- Closes the downward opening of a sealed aluminium electronics box on a trolley. The box holds a 2.4 GHz receiver, and the lid is the only side that can let the signal in.
- Datum: the middle of the opening.
- The box has a flat flange round its 250 × 170 mm body, 286 × 206 mm overall.
- Ten M4 threaded posts stand 3.5 mm out of the flange: at x −100, 0 and 100 with y ±95, and at x ±135 with y ±55.
- A 5 mm foam gasket lies on the flange and must be squeezed to 3.5 mm all round.
- Caster wheels pass 33 mm below the flange.
- Wheel spray and small stones from below; 0 to 40 °C.
- 200 a year.

A metal lid would finish a closed metal box and shut out the radio, so this one is plastic. ABS sheet stands spray and stones, and a flat plate can be routed from it without a mould. It must not be laser-cut: ABS melts at the edge and gives off hydrogen cyanide.

The outline is the gasket's, 286 × 206 mm, with 18 mm corner radii, so the gasket is covered to its edge. Ten 4.5 mm holes match the posts. The lid is screwed hard against the posts' ends, and these, not the fitter's hand, set the gasket at 3.5 mm.

Between posts the foam pushes the lid away. The widest gap along a side is 110 mm, and 3 mm sheet is too thin to stay flat there. A soft closed-cell foam, squeezed by 30%, pushes with about 0.02 MPa, which is 0.36 N per mm along the 18 mm flange. Taken as a beam 36 mm wide, fixed at the posts, with 2200 MPa for ABS, the edge of a 3 mm lid bows by 0.36 × 110⁴ / (384 × 2200 × 81) = 0.8 mm, half of the gasket's 1.5 mm squeeze. The sheet is therefore 5 mm thick, which bows by 0.36 × 110⁴ / (384 × 2200 × 375) = 0.17 mm. It needs M4 × 10 screws, which reach 5 mm into the posts; the box's designer is asked for these in place of M4 × 8, which would reach only 3 mm. The seal is still to be tested with a hose. With 3.5 mm of gasket the lid's outer face lies 8.5 mm below the flange, well clear of the caster wheels.

The part in CadQuery (millimetres):

```python
"""Box lid. Plastic, so that the radio gets through. Origin in the middle of its outer face, 8.5 mm below the opening; z points up, toward the box."""

import cadquery as cq

SIDES = (-1, 1)  # left, right
CLEAR = {2: 2.4, 3: 3.4, 4: 4.5, 5: 5.5, 6: 6.6, 8: 9}  # clearance holes, ISO 273
BOX = (250, 170, 52)
BOX_LIP = 18
LID_T = 5  # 3 mm would bow between the screws by half of the gasket's squeeze
LID_SCREW_OUT = 10
LID_SCREWS = [(x, s * (BOX[1] / 2 + LID_SCREW_OUT)) for s in SIDES for x in (-100, 0, 100)] + [(s * (BOX[0] / 2 + LID_SCREW_OUT), y) for s in SIDES for y in (-55, 55)]

LID = (BOX[0] + 2 * BOX_LIP, BOX[1] + 2 * BOX_LIP, BOX_LIP)

result = (
    cq.Workplane("XY")
    .box(LID[0], LID[1], LID_T, centered=(True, True, False))
    .edges("|Z")
    .fillet(LID[2])
    .faces(">Z")
    .workplane(origin=(0, 0, 0))
    .pushPoints(LID_SCREWS)
    .hole(CLEAR[4])
)
```
